Four leads leave a stepper motor through a notch in its rear cap, and workshop dust must not get in around them. Heights below are from the stator stack's end face, which closes the notch on one side; distances are from the shaft's axis.

The notch is 10.8 mm high. It is 11 mm wide at the top and widens by 2.5° a side towards the stack. The wall it cuts through lies between about 25.8 and 28.2 mm. The leads are 1.6 mm across, 2.4 mm apart, in a row at 8 mm. Inside, the windings and a board reach out to 25.7 mm and up to 6.7 mm; the windings' wire ends, soldered flat on the board, rise to 7.4 mm but reach out only to 24.4 mm. The cap's inner corner at the top of the notch has a 0.8 mm radius. Outside, there is room out to 32.5 mm. Pulls on the leads are taken elsewhere, but the part must not fall in or out. The cap can pass 100 °C. Quantity: 100,000 a year.

A seal that has to fill a cast notch and grip round wires should give, so it is rubber: EPDM, which stands the heat, pressed in a mould along the lead holes.

The body has the notch's own taper but is 0.3 mm larger on each side and 0.55 mm longer at each end, so closing the motor squeezes it tight between cap and stack. The four holes are 1.3 mm across and grip the 1.6 mm leads.

A lip on each side of the wall stops it from moving in or out. The outer one is 1 mm thick and overlaps the notch by 1 mm at the sides and top; it reaches 29.2 mm from the axis. The inner one starts at 6.7 mm, above the board, and stops 0.8 mm short of the notch's top to miss the cap's inner radius. It reaches in to 24.9 mm, 0.5 mm short of the soldered wire ends. It is small enough to strip out of the mould.

CAD program (CadQuery, mm):

```python
"""Grommet. Drawn unsqueezed. Fills the rear cap's notch, with a lip on either side of the wall, and grips the leads"""

import math
import cadquery as cq

FRAME = 56.4
CORE_DRAFT = 2.5
ROOT_R = 0.8
REAR_CAVITY = 10.8
NOTCH_W = 11
WALL_H = 5.7
BOARD_T = 1
BOARD_FLAT = 25.4
LEAD_D, LEAD_PITCH, LEAD_H = 1.6, 2.4, 8  # 22 AWG in 125 C insulation; height over the stack in the grommet
GROMMET_LIP, GROMMET_SQUEEZE, GROMMET_GRIP = 1, 0.55, 0.3  # squeeze at each end; grip on the notch's sides and the leads
BOARD_TOP = WALL_H + BOARD_T
LEAD_WAYS = [(1.5 - n) * LEAD_PITCH for n in range(4)]


def notch(x, start, end, grow=0):
    """The lead notch's section at x, from z = start to end, widened by `grow`"""
    side = [(NOTCH_W / 2 + grow + (REAR_CAVITY - z) * math.tan(math.radians(CORE_DRAFT)), z) for z in (start, end)]
    return cq.Workplane("YZ", origin=(x, 0, 0)).polyline(side + [(-y, z) for y, z in reversed(side)]).close()


outside, inside = -FRAME / 2, -BOARD_FLAT - 0.4
grommet = (
    notch(outside, -GROMMET_SQUEEZE, REAR_CAVITY + GROMMET_SQUEEZE, GROMMET_GRIP)
    .extrude(inside - outside)
    .union(notch(outside, 0, REAR_CAVITY + GROMMET_LIP, GROMMET_LIP).extrude(-GROMMET_LIP))
    .faces("<X")
    .edges()
    .fillet(0.4)
    .union(notch(inside - 0.1, BOARD_TOP, REAR_CAVITY - ROOT_R, GROMMET_LIP).extrude(GROMMET_LIP))
)
leads = (
    cq.Workplane("YZ")
    .pushPoints([(y, LEAD_H) for y in LEAD_WAYS])
    .circle((LEAD_D - GROMMET_GRIP) / 2)
    .extrude(FRAME, both=True)
)

result = grommet.cut(leads)
```
